This piece holds a quadcopter's arm in the corner of its centre box. Two of them, one above and one below, grip the tube, and one part number must serve for both.

Measure u outward from the frame's centre along the tube's axis, v across it.

- Tube: 20 mm outside, 18 inside, inner end at u = 65. A vertical 4 mm hole crosses it at u = 82. Motor leads leave through its end.
- Plates: 18 mm above and below the axis. M3 screws come through them at (70.0, ±13.4) and (101.1, ±17.0).
- The plates' corner, which the clamp fills, runs through (100.8, ±23.0) and (106.1, ±17.7).
- Leg nuts: two under each arm, 5.6 mm across, at (71.4, 4.9) and (85.6, 9.2) on opposite sides of the axis; the sides swap from arm to arm. With their screw ends they stand 1.7 mm up from the bottom plate.
- Keep everything inside u = 57 free for electronics.

The motor lifts with 27 N at u = 368.5. The arm must stay gripped with the top plate removed, and must not turn. We need 16,000 a year, light and fit for damp.

At 16,000 a year this is a moulding, and PA6-GF30 is stiff enough to clamp with. The mould parts at the split face, whose core forms the saddle.

The saddle spans 50 mm of tube, out to u = 115, where the moment is 27 x 253.5 = 6.8 N m. It bears on about 43 mm of that, since the hollow in the nose interrupts it. Each half stops 0.3 mm short of the axis, so the pair keeps a gap and the screws press on the tube.

Four lugs at u = 80 and 92 take M2.5 screws that join the halves without the plates. The same stepped holes serve as clearance in the upper half and as insert seats in the lower.

A 3.95 mm peg stands in the tube's cross hole and stops it turning. Behind the tube's end a shoulder with a 17 mm bore keeps the leads off the cut edge.

Four bosses take M3 inserts for the plate. Pockets clear the leg nuts and leave 1.4 mm round the saddle; draft takes the side walls from 1.7 mm at the pocket floor to 1.1 mm at the plate. A hollow nose draws the square corner in to the round tube.

The model, in build123d:

```python
"""Root clamp. One half of a root clamp; the same piece lies above and below the tube. Each plate is screwed down on four inserts in it."""

import math
from build123d import *

WALL = 2  # how far the clamp reaches in behind the tube's end
DRAFT, PIN_DRAFT, SHUT_OFF = 1, 0.6, 3  # degrees: on walls, on core pins, and where the mould closes on itself
LEAD_IN, INSIDE_R = 0.5, 1
CORNER_R = 2  # upright outer corners
M25_HOLE = 2.9
M3_INSERT_D, M25_INSERT_D, INSERT_L = 4, 3.5, 4
LUG_R = 3.5  # round an M2.5 insert
BOX_H = 36  # between the plates
EAR_W = 175
EAR_FROM = 52.5
EAR_TO = 62.5
INNER_SCREW, OUTER_SCREW = (59, 40), (83.5, 59.5)  # hold the plates to a root clamp; mirrored about each arm
ARM_D = 20
ARM_FROM = 65
CABLE_BORE, ARM_PLAY = 17, 0.3
PEG_AT = 17
PEG_D, PEG_H, PEG_EDGE = 3.95, 1.5, 0.3  # a peg in every saddle stands in the tube's cross hole: it sets the motor upright and keeps the arm in
ROOT_GAP = 0.6  # open with the M2.5 screws at 0.15 N m beyond the drag of their thread lock, also on a tube at its lower limit
ROOT_FROM, ROOT_W, ROOT_CORNER = ARM_FROM - WALL, 37, 5
ROOT_NOSE, ROOT_NOSE_D = 115, 23
ROOT_WALL, ROOT_BOSS_R = 1.4, 4
ROOT_INSERT_DEPTH, ROOT_CORE_D = 6, 4.5  # each boss has the seat of an insert, and is cored from the split face
ROOT_SCREW_US, ROOT_SCREW_V, ROOT_LUG_H = (80, 92), 13.5, 5.5  # four screws close the halves on the tube, whether the plates are on or off
ROOT_RIB, ROOT_RIB_W, ROOT_POCKET_TO = 1.2, 19, 102.5
NOSE_POCKET, NOSE_POCKET_END, NOSE_LIP = (27, 16), (22, 11), 4.5


def tan(degrees):
    return math.tan(math.radians(degrees))


def both_sides(half):
    """A closed outline from its half at +y."""
    return [*half, *[(x, -y) for x, y in reversed(half) if y]]


def on_arm(x, y):
    """A point of the centre plates, as u and v of the arm that passes it."""
    return (x + y) / math.sqrt(2), (x - y) / math.sqrt(2)


ROOT_HOLES = [(u, side * v) for u, v in (on_arm(*INNER_SCREW), on_arm(*OUTER_SCREW)) for side in (1, -1)]
ROOT_SCREWS = [(u, side * ROOT_SCREW_V) for u in ROOT_SCREW_US for side in (1, -1)]
BASE = (Align.CENTER, Align.CENTER, Align.MIN)


def leaning(x, z, degrees):
    """The plane across an arm through x and z, whose top leans outward by the draft."""
    return Plane(origin=(x, 0, z), x_dir=(0, 1, 0), z_dir=(1, 0, -tan(degrees)))


def arm_bore(mouth, shoulder, through):
    """The seat of an arm tube, along x: a lead-in at its mouth, a shoulder, and the cable way beyond."""
    way = math.copysign(1, shoulder - mouth)
    r = ARM_D / 2
    with BuildPart() as bore:
        with BuildSketch():
            Polygon((mouth - way, 0), (mouth - way, r + LEAD_IN), (mouth, r + LEAD_IN), (mouth + way * LEAD_IN, r), (shoulder, r), (shoulder, CABLE_BORE / 2), (through, CABLE_BORE / 2), (through, 0), align=None)
        revolve(axis=Axis.X)
    return bore.part


def peg(x):
    """Hangs from the crown of a saddle into the tube's cross hole."""
    with BuildPart() as pin:
        with BuildSketch(Plane.XY.offset(ARM_D / 2)):
            with Locations((x, 0)):
                Circle(PEG_D / 2)
        extrude(amount=-PEG_H, taper=PIN_DRAFT)
        chamfer(pin.faces().sort_by(Axis.Z)[0].edges(), PEG_EDGE)
    return pin.part


def root_plan():
    """The root clamp from above: it fills the cut corner of the plates and reaches in along the arm."""
    corner, ear = on_arm(EAR_W / 2, EAR_TO), on_arm(EAR_W / 2, EAR_FROM)
    return both_sides([corner, ear, (ear[0] - ear[1] + ROOT_W / 2, ROOT_W / 2), (ROOT_FROM + ROOT_CORNER, ROOT_W / 2), (ROOT_FROM, ROOT_W / 2 - ROOT_CORNER)])


def root_pockets():
    """Cores a root clamp half out from the side that the plate covers."""
    top_z, floor_z = BOX_H / 2, ROOT_GAP / 2 + ROOT_WALL
    with BuildPart() as core_out:
        with BuildSketch(Plane.XY.offset(top_z)) as pockets:
            with Locations((ARM_FROM, 0)):
                Rectangle(ROOT_POCKET_TO - ARM_FROM, ROOT_W - 2 * ROOT_WALL, align=(Align.MIN, Align.CENTER))
            with Locations(*[(u - ROOT_BOSS_R, v + math.copysign(ROOT_BOSS_R, v)) for u, v in ROOT_HOLES[:2]]):  # inner bosses, run fully into their corners
                RectangleRounded(4 * ROOT_BOSS_R, 4 * ROOT_BOSS_R, ROOT_BOSS_R, mode=Mode.SUBTRACT)
            with Locations(*ROOT_HOLES[2:]):
                Circle(ROOT_BOSS_R, mode=Mode.SUBTRACT)
            fillet(pockets.vertices().filter_by(lambda v: min(abs(v.X - ARM_FROM), abs(v.X - ROOT_POCKET_TO), abs(abs(v.Y) + ROOT_WALL - ROOT_W / 2)) < 0.01), INSIDE_R)
        extrude(amount=floor_z - top_z, taper=DRAFT)
        Cylinder(ARM_D / 2 + ROOT_WALL, 2 * ROOT_NOSE, rotation=(0, 90, 0), mode=Mode.SUBTRACT)
        with BuildSketch(Plane.XY.offset(ROOT_LUG_H)):  # lugs for the clamp screws, from saddle to wall
            with Locations(*[(u, 0) for u in ROOT_SCREW_US]):
                Rectangle(2 * LUG_R, ROOT_W)
        extrude(amount=-ROOT_LUG_H, taper=-DRAFT, mode=Mode.SUBTRACT)
        with BuildSketch(Plane.XY.offset(top_z)):  # ribs that tie each pair of lugs across the saddle
            with Locations(*[(u, 0) for u in ROOT_SCREW_US]):
                Rectangle(ROOT_RIB, ROOT_RIB_W)
        extrude(amount=-top_z, taper=-PIN_DRAFT, mode=Mode.SUBTRACT)
    return core_out.part


def boss_cores():
    """The holes under a root clamp's inserts, from the split face."""
    with BuildPart() as cores:
        with BuildSketch(Plane.XY.offset(ROOT_GAP / 2)):
            with Locations(*ROOT_HOLES):
                Circle(ROOT_CORE_D / 2)
        extrude(amount=(BOX_H - ROOT_GAP) / 2 - ROOT_INSERT_DEPTH, taper=PIN_DRAFT)
    return cores.part


def root_nose(corner_face):
    """Draws the square corner of the box in to the round tube: a pyramid whose edges a cone takes off."""
    corner = corner_face.bounding_box()
    start, reach = corner.min.X, math.hypot(corner.size.Y, BOX_H) / 2 + LEAD_IN
    with BuildPart() as nose:
        with BuildSketch(Plane.YZ.offset(ROOT_NOSE)) as tip:
            with Locations((0, ROOT_GAP / 2)):
                Trapezoid(ROOT_NOSE_D, (ROOT_NOSE_D - ROOT_GAP) / 2, 90 - DRAFT, align=(Align.CENTER, Align.MIN))
        loft([corner_face, tip.sketch.face()], ruled=True)
        with Locations(Plane.YZ.offset(start)):
            Cone(reach, ROOT_NOSE_D / 2 + LEAD_IN, ROOT_NOSE - start, rotation=(0, 0, -90), align=BASE, mode=Mode.INTERSECT)
    return nose.part


def nose_pocket():
    """Hollows the root clamp's nose from the split face."""
    with BuildPart() as pocket:
        for plane, width, height in ((leaning(ROOT_POCKET_TO + ROOT_WALL, 0, DRAFT), *NOSE_POCKET), (leaning(ROOT_NOSE - NOSE_LIP, 0, -DRAFT), *NOSE_POCKET_END)):
            with BuildSketch(plane):
                Trapezoid(width, height, 90 - SHUT_OFF, align=(Align.CENTER, Align.MIN))
        loft(ruled=True)
    return pocket.part


split_z, top_z = ROOT_GAP / 2, BOX_H / 2
with BuildPart() as half:
    with BuildSketch(Plane.XY.offset(split_z)) as plan:
        Polygon(*root_plan(), align=None)
        fillet(plan.vertices().filter_by(lambda v: v.X < ROOT_POCKET_TO), CORNER_R)
    extrude(amount=top_z - split_z, taper=DRAFT)
    add(root_nose(half.faces().sort_by(Axis.X)[-1]))
    add(root_pockets(), mode=Mode.SUBTRACT)
    add(nose_pocket(), mode=Mode.SUBTRACT)
    add(arm_bore(ROOT_NOSE, ARM_FROM - ARM_PLAY, ROOT_FROM - 1), mode=Mode.SUBTRACT)
    add(peg(ARM_FROM + PEG_AT))
    add(boss_cores(), mode=Mode.SUBTRACT)
    with Locations(*[(u, v, top_z) for u, v in ROOT_HOLES]):
        Hole(M3_INSERT_D / 2, ROOT_INSERT_DEPTH)
    with Locations(*[(u, v, ROOT_LUG_H) for u, v in ROOT_SCREWS]):  # only the lower half takes inserts here
        CounterBoreHole(M25_HOLE / 2, M25_INSERT_D / 2, INSERT_L)

result = half.part
```
